- Joins the turning shaft of a hydraulic rotator to the tong head of a log grapple.
- Datum: the shaft's axis and the head's flat top.
- The shaft is 69.94 mm thick and ends 2 mm above the datum. A 25 mm cross hole runs through it from front to rear, 30 mm up.
- The pin for that hole has a 29 mm head in front. At the rear a spring ring, 33 mm over its lugs, is fitted with pliers. Head and ring bear 132.3 mm apart.
- The head has four 17 mm holes on a 140 mm square, for M16 bolts with 30 mm washers.
- The rotator's cover ends 58 mm up. A dirt seal, 9 mm wide as fitted, lies 5 mm deep in it and must stand on this part.
- Load: 22 kN downward with jolts, and 910 N m either way. No rattle.
- Volume: 150 a year.

A hub on a plate, milled from one S355 block, has no weld between shaft and bolts.

The seal sets the hub's height: 58 + 5 − 9 = 54 mm. The hub is 140 mm across, which leaves 14 mm to the M16 washers. The plate is 25 mm thick with 44 mm wide lobes. One bolt's 5.5 kN, 29 mm outside the hub, bends a lobe with about 35 MPa.

The cross pin carries the load, but its play would rattle. So the 70 mm bore is slit on one side by 6 mm, and an M12 screw across the slit clamps the shaft. The screw sits 45 mm from the axis, above the plate. A standard M12 × 80 socket screw has 36 mm of thread, which may start only 44 mm under the head. A tapped hole that began right behind the slit, 43 mm from the head's seat, could jam the screw before it clamps. So the 13 mm hole runs on past the slit, to 46 mm from that seat; 34 mm of thread still hold.

Flat seats for the pin are milled 66 mm from the axis. The front one is 32 mm wide for the head; the rear one is 42 mm, for ring and pliers.

The model, in CadQuery:

```python
"""Flange."""

import cadquery as cq

SHAFT_D = 70
FLANGE_T = 25
FLANGE_BOLTS = 140
FLANGE_HOLE = 17
LOBE_R = 22
FLANGE_SIDE = 74
FLANGE_BLEND = 40
HUB_D, HUB_H, CROSS_D, CROSS_Z, CROSS_SEAT, SLIT = 140, 54, 25, 30, 66, 6
CLAMP_X, CLAMP_Z, CLAMP_SEAT, CLAMP_L, CLAMP_WELL, CLAMP_HOLE = 45, 39, 40, 80, 20, 13
CLAMP_TAP, CLAMP_DRILLED, HEAD_WELL, CLIP_WELL = CLAMP_L + 3, CLAMP_L + 6, 32, 42
CLAMP_CLEAR = 46  # the clearance hole ends past the slit: the screw's thread may start only 44 under its head

FLANGE_SPOTS = [(x * FLANGE_BOLTS / 2, y * FLANGE_BOLTS / 2) for x, y in ((1, 1), (-1, 1), (-1, -1), (1, -1))]


def flange_plate():
    """Flat plate with round lobes and holes at the bolts."""
    lobes = cq.Workplane("XY").pushPoints(FLANGE_SPOTS).circle(LOBE_R).extrude(FLANGE_T)
    holes = cq.Workplane("XY").pushPoints(FLANGE_SPOTS).circle(FLANGE_HOLE / 2).extrude(FLANGE_T)
    return (
        cq.Workplane("XY")
        .rect(2 * FLANGE_SIDE, 2 * FLANGE_SIDE)
        .extrude(FLANGE_T)
        .union(lobes)
        .edges("|Z")
        .filter(lambda e: abs(max(abs(e.Center().x), abs(e.Center().y)) - FLANGE_SIDE) < 0.01)
        .fillet(FLANGE_BLEND)
        .cut(holes)
    )


flange = (
    flange_plate()
    .union(cq.Workplane("XY").circle(HUB_D / 2).extrude(HUB_H))
    .cut(cq.Workplane("XY").circle(SHAFT_D / 2).extrude(HUB_H))
    .faces(">Z")
    .edges()
    .chamfer(1)
)

# the clamp screw draws this slit
flange = flange.cut(cq.Workplane("XY").box(HUB_D, SLIT, HUB_H, centered=(False, True, False)))

for way, seat in ((-1, HEAD_WELL), (1, CLIP_WELL)):
    well = cq.Workplane("XZ", origin=(0, way * CROSS_SEAT, CROSS_Z)).circle(seat / 2).extrude(-way * FLANGE_SIDE)
    flange = flange.cut(well)
flange = flange.cut(
    cq.Workplane("XZ", origin=(0, 0, CROSS_Z)).circle(CROSS_D / 2).extrude(2 * FLANGE_SIDE, both=True)
)

clamp = cq.Workplane("XZ", origin=(CLAMP_X, -CLAMP_SEAT, CLAMP_Z))
flange = (
    flange.cut(clamp.circle(CLAMP_WELL / 2).extrude(HUB_D))
    .cut(clamp.circle(CLAMP_HOLE / 2).extrude(-CLAMP_CLEAR))
    .cut(clamp.circle(12 / 2).extrude(-CLAMP_TAP))
    .cut(clamp.circle(10.2 / 2).extrude(-CLAMP_DRILLED))
)

result = flange
```
